This plate carries a breaker's spring mechanism on the front of a gas tank, 2,000 a year, indoors; positions are x/z in mm from the way's middle and the floor. It fits over a 36 mm shaft housing at -90/912 and bolts by M6 to welded bosses at -105/975, -105/878, 15/826 and 197/956, and carries 16 mm spindle bushes at 155/1020 and 155/892, 9.9 mm spring trunnions at 20/1020 and -5/892 (up to 1.4 kN), 9.9 mm pillars at 176/1056.4, 176/855.6 and 250/1036, and a latch on M6 at 79/862. Smaller fixings are 5 mm pins at 51.9/911.2, 80/1012 and -4/1022, M4 at -21/981, -21/1003 and -106/956, M6 for a damper at -85/956, and M2 for switches at -39.3/859.3, -32.9/866.3, -122.2/846.3 and -113.4/842.7.

Everything in the mechanism takes its position from this plate, so the holes matter more than the outline. I laser-cut it from 4 mm S355, drill the 1.6 mm cores of the M2 threads, which are too small for the laser, then ream the seats and tap the threads in one jig, and zinc plate it.

The shaft housing locates the plate through a 36.2 mm hole. Welded bosses are never exactly in place, so their M6 bolts get 8 mm holes, with 1 mm of play all round.

Spindle bushes are pressed into 15.97 mm seats. Trunnions and pillars enter 10 mm holes. At 1.4 kN a trunnion presses on 10 x 4 mm with 35 MPa, which is low for this steel. The three 5 mm pins are press fits too.

M2, M4 and M6 threads are cut straight into the plate where a screw comes from the front. The two M4 holes at x -21 are clear, for screws from behind, and so is the damper's M6 hole, for a post with a nut behind. The outline simply wraps the holes, with 5 mm corner radii.

The part in build123d (millimetres):

```python
"""Breaker back plate, seen from the front.

x runs across from the way's middle, y is the height above the floor (the brief's z),
and z runs from the plate's rear face towards the operator.
"""

from functools import cache
from math import atan2, cos, degrees, radians, sin
from build123d import *

PHASE_PITCH = 107
EARTH_Z, CLOSE_Z = 1020, 892
SPINDLE_X, BREAKER_X = 126, 155  # from the middle of a way
BUTTON_AT = (-4, 1022)
SHAFT_X = -90
SHAFT_Z = 912
SHAFT_SWING = 35
PLATE_T = 4
POST_HOLE = 10
ANCHOR_GAP = 135
CLOSING_EXTRA = 25  # the breaker's closing spring is anchored so much further off
STOP_R = 42
STOP_ANGLE = 60
LOCK_X = -PHASE_PITCH / 2
LOCK_Z = 749
LOCK_CRANK = 60
OPENING_ANCHOR = (250, 1036)
DAMPER_ANCHOR = (-85, 956)
LATCH_PIVOT = (79, 862)
LATCH_SWING = 17
LATCH_SPRING = [(60, 967), (80, 1012)]
BLOCK_X = -15
BLOCK_T = 12
BLOCK_SCREWS = (981, 1003)
REAR_BUSH = 16
TIGHT = 0.03  # what a press fit has in its sizes
SWITCH_SCREWS = [(-4.75, -10), (4.75, -10)]
SWITCH_PRESS = 1
EARTH_SCREW = (-106, 956)
CUT = Mode.SUBTRACT
CLEAR = {3: 3.4, 4: 4.5, 5: 5.5, 6: 6.6, 8: 9, 10: 11}


def polar(r, angle, about=(0, 0)):
    return about[0] + r * cos(radians(angle)), about[1] + r * sin(radians(angle))


def heading(a, b):
    return degrees(atan2(b[1] - a[1], b[0] - a[0]))


def spindle_x(breaker):
    return BREAKER_X if breaker else SPINDLE_X


def anchors(breaker):
    """The trunnions of the earthing spring and of the closing spring."""
    x = spindle_x(breaker) - ANCHOR_GAP
    return [(x, EARTH_Z), (x - CLOSING_EXTRA * breaker, CLOSE_Z)]


def pillars(breaker):
    """Two cam stops; the breaker has a third for its opening spring."""
    x = spindle_x(breaker)
    return [polar(STOP_R, STOP_ANGLE, (x, EARTH_Z)), polar(STOP_R, -STOP_ANGLE, (x, CLOSE_Z))] + [OPENING_ANCHOR] * breaker


def mounts(breaker):
    return [(-105, 975), (-105, 878), (15, 826), (spindle_x(breaker) + 42, 956)]


def switch_seats(axis, reach, first, swing):
    """Nose and turn of the two micro switches that a pin on the shaft's crank presses at the ends of its swing."""
    return [(polar(reach - SWITCH_PRESS, angle, axis), angle + 90) for angle in (first, first - swing)]


def switch_screws(seats):
    return [polar(v, turn + 90, polar(u, turn, nose)) for nose, turn in seats for u, v in SWITCH_SCREWS]


SHAFT_AT = (SHAFT_X, SHAFT_Z)
LOCK_LINE = heading(SHAFT_AT, (LOCK_X, LOCK_Z))
AUX_SWITCHES = switch_seats(SHAFT_AT, LOCK_CRANK + 4, LOCK_LINE + SHAFT_SWING, 2 * SHAFT_SWING)
LATCH_STOP = polar(11.5, 180 + LATCH_SWING, polar(55, 90 + LATCH_SWING, LATCH_PIVOT))


def raised(sketch, z0, z1, on=Plane.XY, mode=Mode.ADD, draft=0):
    """A sketch extruded from z0 to z1 above a plane."""
    extrude(on.offset(z0) * sketch, abs(z1 - z0), dir=on.z_dir * (1 if z1 > z0 else -1), taper=draft, mode=mode)


def rounds(d, z0, z1, at=((0, 0),), on=Plane.XY, mode=Mode.ADD):
    with Locations(*(on.location * Pos(x, y, (z0 + z1) / 2) for x, y in at)):
        Cylinder(d / 2, abs(z1 - z0), mode=mode)


def holes(d, z0, z1, at=((0, 0),), on=Plane.XY):
    rounds(d, z0, z1, at, on, CUT)


def seats(d, t, at=((0, 0),)):
    """Reamed holes that grip a dowel or a bush."""
    holes(d - TIGHT, 0, t, at)


def outline(points, r=0):
    """A polygon with all corners rounded by r; a third number rounds that corner alone."""
    corners = [p[:2] for p in points]
    area = sum(a[0] * b[1] - b[0] * a[1] for a, b in zip(corners, corners[1:] + corners[:1]))
    with BuildSketch() as s:
        Polygon(*(corners if area > 0 else corners[::-1]), align=None)
        if r:
            fillet(s.vertices(), r)
        for x, y, radius in (p for p in points if len(p) > 2):
            fillet(s.vertices().sort_by_distance((x, y, 0))[0], radius)
    return s.sketch


def spindle_holes(breaker):
    return [(spindle_x(breaker), z) for z in (EARTH_Z, CLOSE_Z)]


def back_plate(breaker, edge):
    with BuildPart() as p:
        raised(outline(edge + [(-60, 990), (-118, 990), (-118, 872), (-131, 858), (-131, 830), (-115, 814)], 5), 0, PLATE_T)
        holes(36.2, 0, PLATE_T, [SHAFT_AT])  # sits on the nose of the seal housing
        seats(REAR_BUSH, PLATE_T, spindle_holes(breaker))
        holes(POST_HOLE, 0, PLATE_T, pillars(breaker) + anchors(breaker))
        holes(8, 0, PLATE_T, mounts(breaker))
        holes(4, 0, PLATE_T, [EARTH_SCREW])
        holes(CLEAR[6], 0, PLATE_T, [DAMPER_ANCHOR])
        holes(2, 0, PLATE_T, switch_screws(AUX_SWITCHES))
    return p.part


@cache
def make_breaker_back_plate():
    with BuildPart() as p:
        add(back_plate(True, [(150, 814), (212, 842), (246, 1004), (262, 1030), (262, 1048), (226, 1048), (195, 1069), (130, 1069), (-30, 1035)]))
        seats(5, PLATE_T, [LATCH_STOP, LATCH_SPRING[1], BUTTON_AT])
        holes(6, 0, PLATE_T, [LATCH_PIVOT])
        holes(CLEAR[4], 0, PLATE_T, [(BLOCK_X - BLOCK_T / 2, z) for z in BLOCK_SCREWS])
    return p.part


result = make_breaker_back_plate()
```
